- What it does: carries a robot's right thumb and swings it 80° across the palm.
- Datum: the centre of the swing axis. The axis runs along x; y points away from the palm.
- Swing actuator: 10.6 mm wide over its studs. Its worm housing is 8 mm wide and reaches 12.25 mm from the axis. The actuator's body and the palm's edge lie 9.5 mm behind the axis.
- Drive: a 3 mm square steel shaft along x, with clip grooves starting 8.55 mm either side of centre.
- Thumb joint: at (12, 33), pointing 40° from x toward y, with its bending axis square to x and y.
- Thumb actuator: its body lies 9.5 to 36 mm behind that joint and is 10 mm thick. It extends 5 mm to the palm's side and 13 mm to the outer side, where two M2 threads sit 16 and 30 mm behind the joint.
- Torque: up to 1.5 N m, where a clutch slips.
- Yearly need: 40.

This small link needs a fork for one actuator and a tray for another. I mill both in one piece of 7075.

The fork is 17 mm wide, to suit the clips, with an 11 mm slot that clears the 10.6 mm studs. Its two cheeks are 3 mm thick. The slot's floor is 14.5 mm from the axis, beyond the worm housing's 12.25 mm. The tray breaks through this floor beyond x = -2 mm; at the housing's edge, x = -4 mm, the thumb actuator stands 13.05 mm from the axis and clears the housing by 0.8 mm. The cheeks end 4.5 mm behind the axis; their corners swing at a radius of 8.7 mm and miss the palm at 9.5 mm.

The square shaft sits in broached seats 2.97 mm wide. At 1.5 N m, two forces about 2 mm apart are 750 N each, on 1.5 × 6 mm: 83 MPa, which would crush a printed plastic.

The tray follows the thumb's 40°. Its floor is 2.5 mm and its outer wall 3 mm thick, and two M2 screws pass through that wall into the actuator.

The part in CadQuery (millimetres):

```python
"""Right thumb base. Swings across the palm on its fork; the actuator that bends the thumb lies in its tray.
Drawn from the wrist axis: the centre of the swing axis, the brief's datum, is at (36, 31, 0)."""

from math import radians, sin
import cadquery as cq

CLEARANCE = {2: 2.4, 3: 3.4, 4: 4.5, 5: 5.5, 6: 6.6, 8: 9, 10: 11, 2.2: 2.6, 2.9: 3.4, 3.5: 4}

THUMB_SWING, THUMB_KNUCKLE, THUMB_SPLAY = (36, 31), (48, 64), 40
KNUCKLE_GAP = 9.5
FINGER_W = 17
FORK_GAP = 11
FORK_CORNER = 2.5
KEY = 3
KEY_TIGHT = -0.03
MICRO_L = 36
MICRO_W = 10
WORM_DROP = 8
MICRO_FOOT = -WORM_DROP - MICRO_W / 2

(x, y), half, gap = THUMB_SWING, MICRO_W / 2, FORK_GAP / 2
flat = cq.Plane.XY(origin=(*THUMB_KNUCKLE, 0)).rotated((0, 0, THUMB_SPLAY))


def corner(along, across):
    return flat.toWorldCoords((along, across)).toTuple()[:2]


def meets(along, at):
    return corner(along, (corner(along, 0)[0] - at) / sin(radians(THUMB_SPLAY)))


wall, heel, inner, outer = 3 - MICRO_FOOT, y - 4.5, x - FINGER_W / 2, x + FINGER_W / 2
tail = corner(-MICRO_L, -half - 1)  # the flank's rounded corner lies at this y, clear of the shaft's 6.3 mm clip

# Corners (x, y) with their radii
corners = [
    ((inner, heel), 0),
    ((x - gap, heel), 0),
    ((x - gap, y + 14.5), FORK_CORNER),
    ((x + gap, y + 14.5), FORK_CORNER),
    ((x + gap, heel), 0),
    ((outer, heel), 0),
    (meets(-KNUCKLE_GAP, outer), 3),
    (corner(-KNUCKLE_GAP, wall), 1),
    (corner(-MICRO_L, wall), 1),
    (tail, 0),
    ((inner, tail[1]), FORK_CORNER),
]
base = (
    cq.Workplane("XY", origin=(0, 0, -half - 2.5))
    .polyline([p for p, _ in corners])
    .close()
    .extrude(2 * half + 2.5)
)
for p, r in corners:
    if r:
        base = base.edges("|Z").edges(cq.selectors.NearestToPointSelector((*p, 0))).fillet(r)

# The actuator's tray
tray = (
    cq.Workplane(flat)
    .moveTo(-MICRO_L - 5, -half - 0.15)
    .rect(MICRO_L + 5, half + 0.15 - MICRO_FOOT, centered=False)
    .extrude(half, both=True)
)

# The keyway across the fork
key = cq.Workplane("XY", origin=(x, y, 0)).box(FINGER_W + 4, KEY + KEY_TIGHT, KEY + KEY_TIGHT)

# Clearance holes for the actuator's screws, through the tray's wall
screws = (
    cq.Workplane(cq.Plane(origin=flat.toWorldCoords((0, wall)), xDir=flat.xDir, normal=-flat.yDir))
    .pushPoints([(-16, 0), (-30, 0)])
    .circle(CLEARANCE[2] / 2)
    .extrude(3)
)

result = base.cut(tray).cut(key).cut(screws)
```
